Each end of a picking robot's console needs a side plate that carries the console on a mast leg, and holds an emergency stop (head 40) and two push buttons (heads 29). The buttons are 22 mm types: hole 22.3, key notch 3.2, panel 6 thick at most.

From the leg's axis at the console's mid-height, x rearward, z up:
- Leg: 35 across, just outboard of the plate; M6 at z -109 and 111; cable hole 20 at z 0.
- Front sheet: inner face at x -23, with lips whose inner faces are at z ±147. M3 screws through the lips at x -11.
- Back sheet: inside radius 173 about x -95, z 0. M3 screws at 0° and ±42°.

The sheets are 2 thick and screw onto the plate's edge. Expect 200 N from people leaning. 100 a year.

The sheets screw into the plate's edge, so it has to be thick, while the buttons allow 6 at most. I use exactly 6: an M3 thread then has 1.5 of metal on either side. It is aluminium 5052, laser cut, with five edge holes tapped 8 deep, and powder coated except where the buttons seat.

The outline fills the console: flat in front and at top and bottom, and 172.9 in radius behind, 0.1 inside the back sheet.

The buttons must clear the leg, which ends at x 17.5. I put all three at x 44, so the stop's head is 6.5 from the tube and still inside the curved edge. The stop is highest, at z 41, with the others at -23 and -64; no two heads are closer than 12. Each hole has its key notch at the top. The front edge runs straight at x -23, along the front sheet. The cables have their own hole, so a recess in this edge would serve nothing, and one of 6 x 58 would leave a slot of that size open into the console.

CAD program (CadQuery, mm):

```python
"""Console cheek, drawn where it stands on the robot: the leg's axis is at x = -285, the console's mid-height at z = 1239. The middle of the plate's thickness is at y = 0."""

import math
import cadquery as cq

UP = (0, 0, 1)
DOWN = (0, 0, -1)
CLEAR = {3: 3.4, 4: 4.5, 5: 5.5, 6: 6.6, 8: 9}  # clearance holes, ISO 273
SKIN = 2
MAST_X = -285
CONSOLE_X = -310
CONSOLE_Z = (1090, 1388)
CONSOLE_MID = sum(CONSOLE_Z) / 2
BACK_X = -380
BACK_R = 175
BUTTON_X, BUTTON_D, STOP_BUTTON_Z, BUTTON_Z = -241, 22.3, 1280, (1216, 1175)
CHEEK_T, BUTTON_NOTCH = 6, (3.2, 24.1)  # panel and key notch of IEC 60947-5-1
CONSOLE_BOLT_Z = (1130, 1350)
CONSOLE_WAY_D = 20
LIP_SCREW_X = -296
BACK_SCREW_TURN = (-42, 0, 42)


def polar(r, degrees, x=0, y=0):
    return (x + r * math.cos(math.radians(degrees)), y + r * math.sin(math.radians(degrees)))


def holes(points, d):
    """Cutters for round holes through the plate."""
    return cq.Workplane("XZ").pushPoints(points).circle(d / 2).extrude(CHEEK_T, both=True)


def back_screw_places(r):
    """Round the console's back, at that radius, in the plane y = 0."""
    return [((x, 0, z), (x - BACK_X, 0, z - CONSOLE_MID)) for x, z in (polar(r, turn, BACK_X, CONSOLE_MID) for turn in BACK_SCREW_TURN)]


EDGE_THREAD = (8, 10)
CHEEK_EDGE_HOLES = [
    ((LIP_SCREW_X, 0, CONSOLE_Z[0] + SKIN), DOWN),
    ((LIP_SCREW_X, 0, CONSOLE_Z[1] - SKIN), UP),
    *back_screw_places(BACK_R - SKIN - 0.1),
]

front = CONSOLE_X + SKIN
limits = (
    cq.Workplane("XY")
    .box(-front, CHEEK_T, CONSOLE_Z[1] - CONSOLE_Z[0] - 2 * SKIN, centered=(False, True, True))
    .edges("|Y")
    .fillet(3)
    .translate((front, 0, CONSOLE_MID))
)
part = (
    cq.Workplane("XZ", origin=(BACK_X, 0, CONSOLE_MID))
    .circle(BACK_R - SKIN - 0.1)
    .extrude(CHEEK_T / 2, both=True)
    .intersect(limits)
)

buttons = [(BUTTON_X, z) for z in (STOP_BUTTON_Z, *BUTTON_Z)]
notch_height = BUTTON_NOTCH[1] - BUTTON_D / 2
notches = (
    cq.Workplane("XZ")
    .pushPoints([(x, z + notch_height / 2) for x, z in buttons])
    .rect(BUTTON_NOTCH[0], notch_height)
    .extrude(CHEEK_T, both=True)
)
part = (
    part.cut(holes(buttons, BUTTON_D))
    .cut(notches)
    .cut(holes([(MAST_X, z) for z in CONSOLE_BOLT_Z], CLEAR[6]))
    .cut(holes([(MAST_X, CONSOLE_MID)], CONSOLE_WAY_D))
)

for point, z_dir in CHEEK_EDGE_HOLES:
    bore = cq.Workplane(cq.Plane(origin=point, normal=z_dir)).circle(3 / 2).extrude(-EDGE_THREAD[0])
    part = part.cut(bore)

result = part
```
